In transport, a drone's folded propeller must be kept from swinging by something that ties its two blade tips to the 35 mm arm tube beneath, goes on and off by hand, and doesn't mark either. At the place where it grips, 225 mm inboard of the motor's axis, the tips overlap a little without touching, about 35 mm wide and 4 mm high together, centred 81.5 mm above the tube's axis; they end some 30 mm further inboard, where the tube is bare. The only loads are the blades' weight and the van's shaking, and 750 are needed a year.

The loads are tiny and the surfaces easily scratched, so I use soft EVA foam, 15 mm thick. It is one flat outline, which a router cuts from sheet without a tool to pay for.

The lower hole is 33.8 mm, 1.2 mm under the tube, so the foam grips by itself. Below it a mouth 28 mm wide opens when the holder is pushed on or pulled off, and its lips are rounded to start it over the tube.

The tips pass through a closed slot of 38 x 9 mm at 81.5 mm. That is loose enough to slide over both tips from the inboard end, yet leaves them little room to swing. At that height more than 6 mm of foam remains on each side.

The body narrows from 66 mm at the foot, where the tube needs material around it, to 47 mm at the head, 110 mm above the tube's axis, with 20 mm corners.

The part in FreeCAD (millimetres):

```python
"""Blade holder, drawn lying flat: the origin is on the tube's axis, Y points up to the blades and Z runs along the tube."""

import math

import FreeCAD as App
import Part
from FreeCAD import Vector

BOX_TOP = 23
MOTOR_H = 43
SADDLE_H = 11
ROOT_T = 8
ROOT_SHIM_T = 0.5
POST_H = ROOT_T + 2 * ROOT_SHIM_T
BLADE_Z = SADDLE_H + POST_H / 2
HOLDER_T = 15
HOLDER_LOW, HOLDER_HIGH, HOLDER_FOOT_W, HOLDER_HEAD_W, HOLDER_HEAD_R = -17, 110, 66, 47, 20
HOLDER_BORE, HOLDER_MOUTH, HOLDER_SLOT_W, HOLDER_SLOT_H, HOLDER_CORNER = 33.8, 28, 38, 9, 2.2
HOLDER_SLOT_Z = BOX_TOP + MOTOR_H + BLADE_Z


def upright_edges(shape, y=None):
    """Edges along Z through the full thickness, at height y if given."""
    return [e for e in shape.Edges
            if abs(e.BoundBox.ZLength - HOLDER_T) < 0.01
            and abs(e.CenterOfMass.z - HOLDER_T / 2) < 0.01
            and (y is None or abs(e.CenterOfMass.y - y) < 0.01)]


# Outline, with the bore open to the foot through the mouth
mouth_x = HOLDER_MOUTH / 2
mouth_y = -math.sqrt((HOLDER_BORE / 2) ** 2 - mouth_x ** 2)
outline = Part.makePolygon([
    Vector(mouth_x, mouth_y, 0),
    Vector(mouth_x, HOLDER_LOW, 0),
    Vector(HOLDER_FOOT_W / 2, HOLDER_LOW, 0),
    Vector(HOLDER_HEAD_W / 2, HOLDER_HIGH, 0),
    Vector(-HOLDER_HEAD_W / 2, HOLDER_HIGH, 0),
    Vector(-HOLDER_FOOT_W / 2, HOLDER_LOW, 0),
    Vector(-mouth_x, HOLDER_LOW, 0),
    Vector(-mouth_x, mouth_y, 0),
])
bore = Part.Arc(Vector(-mouth_x, mouth_y, 0), Vector(0, HOLDER_BORE / 2, 0), Vector(mouth_x, mouth_y, 0)).toShape()
holder = Part.Face(Part.Wire(outline.Edges + [bore])).extrude(Vector(0, 0, HOLDER_T))

holder = holder.makeFillet(HOLDER_HEAD_R, upright_edges(holder, HOLDER_HIGH))
holder = holder.makeFillet(2 * HOLDER_CORNER, upright_edges(holder, HOLDER_LOW))

slot = Part.makeBox(HOLDER_SLOT_W, HOLDER_SLOT_H, HOLDER_T,
                    Vector(-HOLDER_SLOT_W / 2, HOLDER_SLOT_Z - HOLDER_SLOT_H / 2, 0))
slot = slot.makeFillet(HOLDER_CORNER, upright_edges(slot))

result = holder.cut(slot)
Part.show(result)
```
